This cover closes the front right corner of a greenhouse cart over a driven wheel and keeps mud off the body.

Datum: floor under the deck's middle, x to the left, y rearward, z up.
- Tyre: 280 diameter, 90 wide, centre x −230, y −225, z 140. Leave at least 10 mm for mud.
- Side wall at x −178 with M5 nuts at y −300 and −92, z 300.
- A bracket arm under the cover's top, upper face z 323, with an M5 nut at x −194, y −328.
- Flush neighbours: front panel at y −375, lid at z 327, side cover from y −73 with its face at x −269.5. The side cover's front lower edge slopes at 45° down to y −19, z 198.
- Nothing beyond x −275.
- Sun, damp, knocks from benches. 30 a year, no moulds.

A rounded corner with a wheel arch can't be folded from one sheet, and a mould is ruled out. It is printed in ASA, which stands sunlight, with its flat top on the bed.

The shell is 4 mm thick and open towards the wall. The front corner has an 88 mm radius, so it slides off a bench post. Ahead of the axle the arch has a radius of 155 round it, 15 mm clear of the tyre. Behind the axle it runs level, then blends into a 45° line that meets the side cover's edge.

Two M5 bolts run from near the outer face to the wall, each through an 18 mm wide rib. The rib takes their clamping force over 73 mm, so the thin skin isn't bent. Their heads sit in wells 10 mm across, 18.5 mm deep at the rear and 17.5 mm at the front, where the corner already curves in. A third screw goes down through the top into the bracket and steadies the nose. Where the arch runs out of the front wall, a slanting cut blunts the tip.

CAD program (CadQuery, mm):

```python
"""Right fender. The result is turned a quarter turn about z from the brief's datum: x points forward, y to the left, z up."""

import math
import cadquery as cq

SKIN = 1.5
SEAM = 0.3  # between neighbouring covers
CLEAR = {2.5: 2.7, 3: 3.4, 4: 4.5, 5: 5.5, 6: 6.6, 8: 9}
HALF_L = 375
CORE_X, SIDE_BAY = 178, 90
BODY_X = CORE_X + SIDE_BAY + SKIN
BODY_TOP = 327
SKIRT_Z = 198
BRACKET_HOLES = (16, 37)
WALL = 4
FENDER_R, FENDER_END, FENDER_EDGE, FENDER_SCREW_Y = 88, -73, 1.5, -328
ARCH_R, ARCH_BLEND, ARCH_FOOT = 155, 60, -19  # the arch falls at 45 degrees to its foot
ARCH_TOE, ARCH_TRIM = 212, 48  # the arch's edge rises outward from its toe
BOLT_SEAT_X, RIB_W, HEAD_WELL = CORE_X + 73, 18, 10  # ribs for the long screws
AXLE_Y = -225
TYRE_D = 280
AXLE_Z = TYRE_D / 2

FENDER_BOLTS = [(y, 300) for y in (-300, -92)]


def block(x, y, z):
    """A box between two values on each axis."""
    return cq.Workplane("XY", origin=(x[0], y[0], z[0])).box(x[1] - x[0], y[1] - y[0], z[1] - z[0], centered=False)


def corner_shell(radius, start, low, bolts):
    """The left front corner of the body: a top and a skirt, open towards the side plate, with a rib for each long screw."""
    room = (
        block((CORE_X - 1, BODY_X - WALL), (WALL - HALF_L, start + 1), (low, BODY_TOP - WALL))
        .edges("|Z")
        .edges(">X and <Y")
        .fillet(radius - WALL)
    )
    for y, z in bolts:
        room = room.cut(block((0, BODY_X), (y - RIB_W / 2, y + RIB_W / 2), (z - RIB_W / 2, BODY_TOP)))

    shell = (
        block((CORE_X, BODY_X), (-HALF_L, start), (low, BODY_TOP))
        .edges("|Z")
        .edges(">X and <Y")
        .fillet(radius)
        .faces(">Z")
        .edges("not (<X or >Y)")
        .chamfer(FENDER_EDGE)
        .cut(room)
    )
    holes = (
        cq.Workplane("YZ", origin=(CORE_X, 0, 0))
        .pushPoints(bolts)
        .circle(CLEAR[5] / 2)
        .extrude(BOLT_SEAT_X - CORE_X)
    )
    wells = (
        cq.Workplane("YZ", origin=(BOLT_SEAT_X, 0, 0))
        .pushPoints(bolts)
        .circle(HEAD_WELL / 2)
        .extrude(BODY_X - BOLT_SEAT_X)
    )
    return shell.cut(holes).cut(wells)


shell = corner_shell(FENDER_R, FENDER_END - SEAM, SKIRT_Z, FENDER_BOLTS)

crown = AXLE_Z + ARCH_R
bend_y = ARCH_FOOT - crown + SKIRT_Z
blend = ARCH_BLEND * math.tan(math.radians(22.5))  # from the bend to either end of its rounding
arch = (
    cq.Workplane("YZ", origin=(CORE_X, 0, 0))
    .moveTo(AXLE_Y, AXLE_Z - ARCH_R)
    .threePointArc((AXLE_Y - ARCH_R, AXLE_Z), (AXLE_Y, crown))
    .lineTo(bend_y - blend, crown)
    .tangentArcPoint((bend_y + blend * math.sqrt(0.5), crown - blend * math.sqrt(0.5)), relative=False)
    .lineTo(ARCH_FOOT, SKIRT_Z)
    .lineTo(ARCH_FOOT, AXLE_Z - ARCH_R)
    .close()
    .extrude(BODY_X)
)
shell = shell.cut(arch)

rise = (BODY_X - ARCH_TOE) * math.tan(math.radians(ARCH_TRIM))
toe = (
    cq.Workplane("XZ", origin=(0, AXLE_Y, 0))
    .polyline([(ARCH_TOE, SKIRT_Z), (BODY_X, SKIRT_Z), (BODY_X, SKIRT_Z + rise)])
    .close()
    .extrude(HALF_L + AXLE_Y)
)
shell = shell.cut(toe)  # blunts the arch where it runs out of the wall

screw_hole = (
    cq.Workplane("XY", origin=(CORE_X + BRACKET_HOLES[0], FENDER_SCREW_Y, BODY_TOP - WALL))
    .circle(CLEAR[5] / 2)
    .extrude(WALL)
)
shell = shell.cut(screw_hole).mirror("YZ")

# its length along x, its top still up; it is turned over for the printer's bed
result = shell.rotate((0, 0, 0), (0, 0, 1), 90)
```
